Design the front shell of a spring-return air actuator. Distances run rearward from its front face, on the rod's axis.

- Rod: 12 mm, in two bought plastic bushes, 14 mm outside, 12 mm long, flange 20 × 1 mm. Outer ends near 0 and 37 mm.
- Return spring: 67 mm outside, 57.6 mm inside, seated at 3 mm, up to 450 N.
- A rubber diaphragm rolls along the bore, radius 43 to 44.6 mm, up to 90 mm. Its bead, 3.1 mm long and 2.2 mm wide, sits at 47 mm radius; the rear shell's spigot (48.3 mm radius) stops at 91 mm.
- Rear shell: meets at 107 mm. Four 4.8 mm tapping screws on a 114 mm circle reach forward to 90 mm.
- Piston skirt, 36 to 38 mm radius: stop it at 5 mm.
- Indicator: two 4.8 mm tapping screws 43 mm apart, level or upright.

The spring side must breathe. 207 kPa, −29 to 82 °C. 4,000 a year; moulds without slides.

Everything here can face along the axis, so a two-plate mould makes it from glass-filled nylon. The bore opens rearward with 1° of draft, which fits the radii given, and needs no machining. Its wall is 3 mm; 207 kPa puts only 0.207 × 44.5 / 3 = 3 MPa of hoop stress in it.

A hub 36 mm long holds both bushes and is reamed in line. A press fit in nylon loosens at 82 °C, so a front rim and four rear lugs are heat-staked over the flanges. Four gussets brace the hub, and their feet keep the spring roughly central.

Twelve ribs on the front wall end at 5 mm and stop the skirt. The bead's groove has its floor at 88.5 mm, which leaves 2.5 mm under the spigot and squeezes the rubber by a fifth.

Four through holes in front take the indicator either way round. The two that stay open are the vents.

The part in FreeCAD (millimetres):

```python
"""Housing. Front shell: spring room, rod hub, the diaphragm's bore and the bead groove; a rim and four lugs are heat-staked over the bushes."""

import math
import FreeCAD as App
import Part
from FreeCAD import Vector

STROKE = 76
WALL = 3
RIB_T, ROOT_R = 2.2, 0.75  # ribs, and the radius at the root of ribs and bosses
DRAFT = math.tan(math.radians(1))
RIB_DRAFT = math.tan(math.radians(0.6))
FRONT_R, FRONT_EDGE_R = 46, 3.5
PAD_R, PAD_H = 13, 1.5  # pilot round the rod
SHOULDER_Z = 83
BAND_Z = 88
SEAM_Z = 107
BAND_R = 51.5
FRONT_HOLE_CIRCLE, PILOT_D = 43, 4.1  # pilots for 4.8 tapping screws; the front ones also vent the spring room
FRONT_BOSS_D, FRONT_BOSS_END = 10, 14
HUB_R, HUB_END = 10, 36
GUSSET_T = 2.6
STOP_RIBS, STOP_RIB_R = 12, 34.5
GROOVE_Z = 88.5
LIP_Z = 90
GROOVE_R = 45.6
SOCKET_R = 48.5
SCREW_CIRCLE, BOSS_D, BOSS_WEB_T = 114, 12.8, 4
BOSS_FRONT_Z = 81
SKIRT_Z = 81
STOP_Z = SKIRT_Z - STROKE
SPRING_WIRE = 4.7
SPRING_OD = 67
SPRING_SEAT_R = SPRING_OD / 2 - SPRING_WIRE - 0.5
BUSH_OD = 14
BUSH_FLANGE_T = 1
BUSH_SEAT_Z, POCKET_R = 0.3, 10.25  # under and round the front bush's flange
STAKE_R, RIM_T = 9.3, 1.2  # how far the stakes reach in over the flanges, and the front rim before it is staked
LUG_R, LUG_T = 13, 1.2  # four lugs over the rear bush's flange

ORIGIN = Vector(0, 0, 0)
X, Y, Z = Vector(1, 0, 0), Vector(0, 1, 0), Vector(0, 0, 1)


def outside_r(z):
    """The housing's outer radius."""
    return FRONT_R + z * DRAFT


def bore_r(z):
    """The housing's bore, onto which the diaphragm rolls."""
    return outside_r(z) - WALL


def profile(corners, across=X):
    """A closed upright face through (u, v) or (u, v, fillet radius), with u along across and v along z."""
    points = [across * corner[0] + Z * corner[1] for corner in corners]
    count = len(points)
    bends = []
    for i, (u, v, *radius) in enumerate(corners):
        point = points[i]
        if radius:
            back = (points[i - 1] - point).normalize()
            ahead = (points[(i + 1) % count] - point).normalize()
            half = back.getAngle(ahead) / 2
            inward = (back + ahead).normalize()
            reach = radius[0] / math.tan(half)
            middle = point + inward * (radius[0] / math.sin(half) - radius[0])
            bends.append((point + back * reach, middle, point + ahead * reach))
        else:
            bends.append((point,))
    edges = []
    for i, bend in enumerate(bends):
        if len(bend) == 3:
            edges.append(Part.Arc(*bend).toShape())
        edges.append(Part.LineSegment(bend[-1], bends[(i + 1) % count][0]).toShape())
    return Part.Face(Part.Wire(edges))


def extrude_both(face, direction, amount):
    """The face extruded by amount to each side."""
    return face.translated(direction * -amount).extrude(direction * (2 * amount))


def rib(root_z, root, tip_z, tip, thickness=RIB_T):
    """A drafted radial rib along +x; root and tip are its (inner, outer) radii."""
    wide, narrow = thickness / 2, thickness / 2 - abs(tip_z - root_z) * RIB_DRAFT
    side = profile([(root[0], root_z), (root[1], root_z), (tip[1], tip_z), (tip[0], tip_z)])
    section = profile([(-wide, root_z), (wide, root_z), (narrow, tip_z), (-narrow, tip_z)], Y)
    return extrude_both(side, Y, thickness).common(extrude_both(section, X, SCREW_CIRCLE))


def post(d, root_z, tip_z, draft=RIB_DRAFT, edge=0.0):
    """A drafted boss or core pin on the z axis, d across at its root."""
    tip_r = d / 2 - abs(tip_z - root_z) * draft
    tip = (tip_r, tip_z, edge) if edge else (tip_r, tip_z)
    return profile([(0, root_z), (d / 2, root_z), tip, (0, tip_z)]).revolve(ORIGIN, Z, 360)


def polar(part, count, start=0):
    """Copies of the part, evenly spaced round the z axis."""
    return [part.rotated(ORIGIN, Z, start + i * 360 / count) for i in range(count)]


def add_with_roots(body, parts, sharp=None):
    """The body with the parts added, and a radius where they meet it and each other, except on the edge at sharp."""
    old_edges = Part.Compound([edge for shape in [body, *parts] for edge in shape.Edges])
    joined = body.multiFuse(parts).removeSplitter()
    roots = []
    for edge in joined.Edges:
        middle = edge.valueAt((edge.FirstParameter + edge.LastParameter) / 2)
        if sharp and middle.distanceToPoint(sharp) < 1:
            continue
        if Part.Vertex(middle).distToShape(old_edges)[0] > 0.001:
            roots.append(edge)
    return joined.makeFillet(ROOT_R, roots)


reamed = True
staked = True

seat = BUSH_OD / 2
mouth, waist = (seat, seat) if reamed else (seat - 0.3, seat - 0.5)  # as moulded, the hub is cored from both ends
lip_z, lug_z = BUSH_SEAT_Z - BUSH_FLANGE_T, HUB_END + BUSH_FLANGE_T
if staked:
    rim = [(POCKET_R, lip_z), (STAKE_R, lip_z), (STAKE_R, -PAD_H)]
    lug_tip = [(LUG_R, lug_z + LUG_T), (STAKE_R, lug_z + LUG_T), (STAKE_R, lug_z), (POCKET_R, lug_z)]
else:  # the same plastic, still upright
    rim_z = -PAD_H - (POCKET_R - STAKE_R) * (lip_z + PAD_H) / RIM_T
    stud_z = lug_z + LUG_T * (LUG_R - STAKE_R) / (LUG_R - POCKET_R)
    rim = [(POCKET_R + 0.05, rim_z), (POCKET_R + RIM_T - 0.05, rim_z), (POCKET_R + RIM_T, -PAD_H)]
    lug_tip = [(LUG_R - 0.05, stud_z), (POCKET_R + 0.05, stud_z)]
band_front = BAND_R - (SEAM_Z - BAND_Z) * DRAFT
shell = profile([
    *rim, (PAD_R - 0.3, -PAD_H, 0.6), (PAD_R, 0, 0.6), (FRONT_R, 0, FRONT_EDGE_R),
    (outside_r(SHOULDER_Z), SHOULDER_Z, 1), (band_front, BAND_Z, 2), (BAND_R, SEAM_Z),
    (SOCKET_R + 0.8, SEAM_Z), (SOCKET_R + 0.3, SEAM_Z - 1), (SOCKET_R, GROOVE_Z, 0.4),  # socket with its lead-in
    (GROOVE_R + 0.05, GROOVE_Z, 0.4), (GROOVE_R, LIP_Z), (bore_r(LIP_Z), LIP_Z, 0.8), (bore_r(WALL), WALL, 1.5),
    (HUB_R + 0.1, WALL, 1), (HUB_R - 0.3, HUB_END),
    (seat + 0.5, HUB_END), (mouth, HUB_END - 0.5 - seat + mouth), (waist, HUB_END / 2),  # both bush seats, in line
    (mouth, BUSH_SEAT_Z + 0.5 + seat - mouth), (seat + 0.5, BUSH_SEAT_Z), (POCKET_R, BUSH_SEAT_Z)])
front_r, screw_r = FRONT_HOLE_CIRCLE / 2, SCREW_CIRCLE / 2
front_boss = post(FRONT_BOSS_D, WALL - 1, FRONT_BOSS_END, edge=0.5).translated(X * front_r)
front_pilot = post(PILOT_D + 0.2, FRONT_BOSS_END, 0).translated(X * front_r)
hub_rib = rib(WALL - 1, (HUB_R - 1.5, front_r - 3), FRONT_BOSS_END - 2, (HUB_R - 1.5, front_r - 3))
hub_gusset = rib(WALL - 1, (HUB_R - 1.5, SPRING_SEAT_R), HUB_END, (HUB_R - 1.5, LUG_R), GUSSET_T)
lug_side = profile([(POCKET_R, HUB_END), (LUG_R, HUB_END), *lug_tip])
lug = extrude_both(lug_side, Y, WALL).common(
    rib(HUB_END, (0, BAND_R), HUB_END + 2 * WALL, (0, BAND_R), GUSSET_T - 2 * (HUB_END - WALL + 1) * RIB_DRAFT))
stop_rib = rib(WALL - 1, (STOP_RIB_R, FRONT_R - 1.5), STOP_Z, (STOP_RIB_R + 0.3, FRONT_R - 1.5))
screw_boss = post(BOSS_D, SEAM_Z, BOSS_FRONT_Z, edge=1).translated(X * screw_r)
screw_pilot = post(PILOT_D + 0.25, SEAM_Z, BOSS_FRONT_Z).translated(X * screw_r)
boss_web = rib(SEAM_Z, (BAND_R - 1.5, screw_r - 3), BAND_Z, (BAND_R - 1.5, screw_r - 3), BOSS_WEB_T)
boss_foot = rib(BAND_Z, (FRONT_R + 0.5, screw_r - 3), BOSS_FRONT_Z + 1, (FRONT_R + 0.5, screw_r - 3),
                BOSS_WEB_T - 2 * (SEAM_Z - BAND_Z) * RIB_DRAFT)
boss_rib = boss_web.fuse(boss_foot).removeSplitter()

# the revolved faces' seam lies between the ribs, clear of their root radii
housing = shell.revolve(ORIGIN, Z, 360).rotated(ORIGIN, Z, 22.5)
rib_top = Vector(HUB_R, 0, FRONT_BOSS_END - 2)  # where the top of the rib on +x meets the hub
housing = add_with_roots(housing, polar(front_boss, 4) + polar(hub_rib, 4) + polar(hub_gusset, 4, 45), rib_top)
housing = add_with_roots(housing, polar(stop_rib, STOP_RIBS, 180 / STOP_RIBS))
housing = add_with_roots(housing, polar(boss_rib, 4, 45))
housing = housing.multiFuse(polar(lug, 4, 45) + polar(screw_boss, 4, 45)).removeSplitter()
lead_in = Part.makeCone(PILOT_D / 2 + 0.8, PILOT_D / 2 - 0.2, 2, X * front_r)
for pilot in polar(screw_pilot, 4, 45) + polar(front_pilot, 4) + polar(lead_in, 4):
    housing = housing.cut(pilot)

result = housing
Part.show(result)
```
